Two 2 mm aluminium decks of a small quadcopter must be held 18 mm apart, face to face, by posts at sixteen places. An M3 x 5 screw comes through a 3.2 mm hole in each deck, on the post's axis, and the lower one is undone at every service. Printed parts with 5.5 mm bores slide over the posts from one end during assembly. As an upper bound, one post may take the aircraft's whole thrust of 20 N, in pull or push. Use is dry, mass counts, and 2,400 are needed a year.

At 2,400 a year this is a bar-lathe job: 6061-T6 bright bar, faced to 18 mm, drilled and tapped at both ends, then anodised black with the threads masked.

A diameter of 5 mm leaves 0.25 mm all round in the printed bores and 1 mm of wall outside the M3 thread. The 20 N pull gives about 20 / 12.6 = 1.6 MPa there, so handling and tightening matter more than flight loads.

Each screw reaches 3 mm past its deck. The thread is 5 mm deep, so the screw clamps before it runs out. The 2.5 mm tapping drill goes right through from both ends, which takes weight out of the middle and leaves no blind hole to trap chips. Both outer edges have a 0.3 mm chamfer, which helps the printed parts on and still leaves a flat ring of 4.4 mm outside diameter against the deck.

CAD program (CadQuery, mm):

```python
"""Column."""

import cadquery as cq

GAP = 18
COLUMN_D = 5
COLUMN_THREAD = 3
COLUMN_THREAD_DEPTH = 5
COLUMN_CORE = 2.5
COLUMN_CHAMFER = 0.3

result = (
    cq.Workplane("XY")
    .circle(COLUMN_D / 2)
    .extrude(GAP)
    .edges("%CIRCLE")
    .chamfer(COLUMN_CHAMFER)
    .faces(">Z")
    .workplane()
    .hole(COLUMN_CORE)
    .faces(">Z")
    .workplane()
    .hole(COLUMN_THREAD, COLUMN_THREAD_DEPTH)
    .faces("<Z")
    .workplane()
    .hole(COLUMN_THREAD, COLUMN_THREAD_DEPTH)
)
```
